Each shell of a sorting grab is a curved skin with a cutting blade, closed at both ends by a rib. The rib carries force from the blade to the shell's cross tube.

Datum: the shell's hinge axis, x outward, y up.

- Cross tube: 80 mm diameter, axis at (124, 41), passing through the rib.
- Skin: butts against the rib's inner face. Its outer surface has a 195 mm radius about (141, -120), then runs straight, 2.5 degrees off vertical, on a line through the cutting edge at (351, -475). The skin ends 80 mm above that edge.
- Blade: lies on the outside of that line, over its last 135 mm.
- Load: 26 kN across the blade's edge, at worst all at one corner.
- The shell's mouth must stay open for bulky pieces.
- It scrapes through rubble and concrete.
- 600 a year.

Abrasion and a corner load together call for hard plate, so I laser-cut the rib from 10 mm wear steel of 450 HB.

The outer edge follows the skin but stands 4 mm proud, which gives a fillet weld a ledge and takes the scraping first. At the blade it steps back to lie against the blade's inner face, and it ends 22 mm short of the cutting edge, so that the blade bites before the rib does.

The inner edge is hollowed to a 228 mm radius to keep the mouth open. The rib is about 150 mm deep behind the roll and 63 mm at the blade's upper edge. There, all 26 kN on this rib alone gives 26,000 x 135 / (10 x 63² / 6) = 531 MPa, about half of what this steel yields at.

Round the tube a 52 mm radius leaves 12 mm of metal. The hole has 0.3 mm of clearance, so the rib slips over the tube for welding.

CAD program (build123d, mm):

```python
"""Rib."""

from math import asin, atan2, cos, degrees, dist, radians, sin
from build123d import *

def polar(r, angle, at=(0, 0)):
    return at[0] + r * cos(radians(angle)), at[1] + r * sin(radians(angle))


def heading(a, b):
    return degrees(atan2(b[1] - a[1], b[0] - a[0]))


HINGE_Z = 475
WELD_GAP = 0.15  # where a plate slips over a tube or boss; tight ones are dressed with the grinder
TUBE_AT = (124, 41)
TUBE_D = 80
SKIN_T, SKIN_SLOPE, SKIN_FLAT, SKIN_R, SKIN_TURN = 6, 17, 63, 189, 70.5
RIB_T, RIB_PROUD, RIB_HEAD_R = 10, 4, 52
RIB_THROAT, RIB_HEEL, RIB_TOE = (24, -255, -228), (318, -375, 25), 22
BLADE_H = 135
SKIN_START = polar(TUBE_D / 2, 90 - SKIN_SLOPE, TUBE_AT)
ROLL_AT = polar(SKIN_R, -90 - SKIN_SLOPE, polar(SKIN_FLAT, -SKIN_SLOPE, SKIN_START))
BLADE_WAY = -SKIN_SLOPE - SKIN_TURN
ROLL_END = polar(SKIN_R + SKIN_T, BLADE_WAY + 90, ROLL_AT)
TO_EDGE = (HINGE_Z + ROLL_END[1]) / -sin(radians(BLADE_WAY))
EDGE = polar(TO_EDGE, BLADE_WAY, ROLL_END)


def belt(rollers):
    """A face whose edge runs anticlockwise round rollers (x, y, r): r > 0 bulges, r < 0 is hollow, 0 is a corner."""
    spans = []
    for a, b in zip(rollers, rollers[1:] + rollers[:1]):
        way = heading(a, b) - degrees(asin((b[2] - a[2]) / dist(a[:2], b[:2])))
        spans.append((polar(a[2], way - 90, a), polar(b[2], way - 90, b), way))
    with BuildSketch() as face:
        with BuildLine():
            for (start, end, way), (onward, _, _), (_, _, r) in zip(spans, spans[1:] + spans[:1], rollers[1:] + rollers[:1]):
                Line(start, end)
                if r:
                    TangentArc(end, onward, tangent=polar(1, way))
        make_face()
    return face.sketch


step = polar(-BLADE_H, BLADE_WAY, EDGE)
toe = polar(-RIB_TOE, BLADE_WAY, EDGE)
rim = belt([
    (*TUBE_AT, RIB_HEAD_R), RIB_THROAT, RIB_HEEL, (*polar(5, BLADE_WAY - 90, toe), 0), (*toe, 0), (*step, 0),
    (*polar(RIB_PROUD, BLADE_WAY + 90, step), 0), (*ROLL_AT, SKIN_R + SKIN_T + RIB_PROUD),
])
with BuildPart() as rib:
    extrude(rim, RIB_T / 2, both=True)
    with Locations(TUBE_AT):
        Hole(TUBE_D / 2 + WELD_GAP)

result = rib.part
```
